The spreader bar of a patient hoist hangs from a swivel, and this short post connects them. Datum is the bar's centre line at mid-length.

The bar is a steel tube of 28 mm outside diameter, lying level; the post is fixed on top of it. The swivel's barrel has a 25 mm bore, and its open lower end is 25 above the datum. A solid 8 mm pin goes through barrel and post, 40 above the datum and parallel to the bar. It is riveted, and swells to 8.2. Inside the barrel the head of a turning pin comes down to 61.5 above the datum, and the post must not touch it.

The pull is 1.77 kN upward, 2.65 kN at proof. The visible part is wiped with disinfectant. One per hoist, 3,000 a year.

The post has to fill the barrel and be joined to a tube, so I turn it from solid S355 bar, which welds to the bar without trouble. It is 24.8 across, 0.2 under the bore, and ends 60.5 above the datum, 1 mm short of the turning head. A 1 mm chamfer leads it in.

Its foot is milled to a saddle of 14 mm radius, so it sits on the tube and can be welded all round. The saddle's sides reach down to 8 above the datum, which centres the post before welding.

The cross hole is 8.2, the size to which the rivet swells. Above it 16 mm of solid metal remains, and that is what the pin pulls on. The pin itself, in double shear, sees 2,650 / (2 × 53) = 25 MPa at proof. The post is chromed together with the bar.

CAD program (CadQuery, mm):

```python
"""Bar stub."""

import cadquery as cq

END_PLAY = 1
SWIVEL_BORE = 25
SWIVEL_LIP = 8
SHANK_HEAD = 7
THRUST_T = 1.5
STUB_FOOT = 8
STUB_D = SWIVEL_BORE - 0.2
SHANK_FOOT = -SWIVEL_LIP - THRUST_T - SHANK_HEAD
CROSS_PIN_D = 8.2
CROSS_PIN_Z, SWIVEL_Z = 40, 78  # heights above the bar's centre line
STUB_TOP = SWIVEL_Z + SHANK_FOOT - END_PLAY
BAR_D = 28


def cross_hole(d, x=0, z=0):
    return cq.Workplane("XZ").center(x, z).circle(d / 2).extrude(100, both=True)


result = (
    cq.Workplane("XY", origin=(0, 0, STUB_FOOT))
    .circle(STUB_D / 2)
    .extrude(STUB_TOP - STUB_FOOT)
    .faces(">Z")
    .chamfer(1)
    .cut(cross_hole(BAR_D))
    .cut(cross_hole(CROSS_PIN_D, z=CROSS_PIN_Z))
)
```
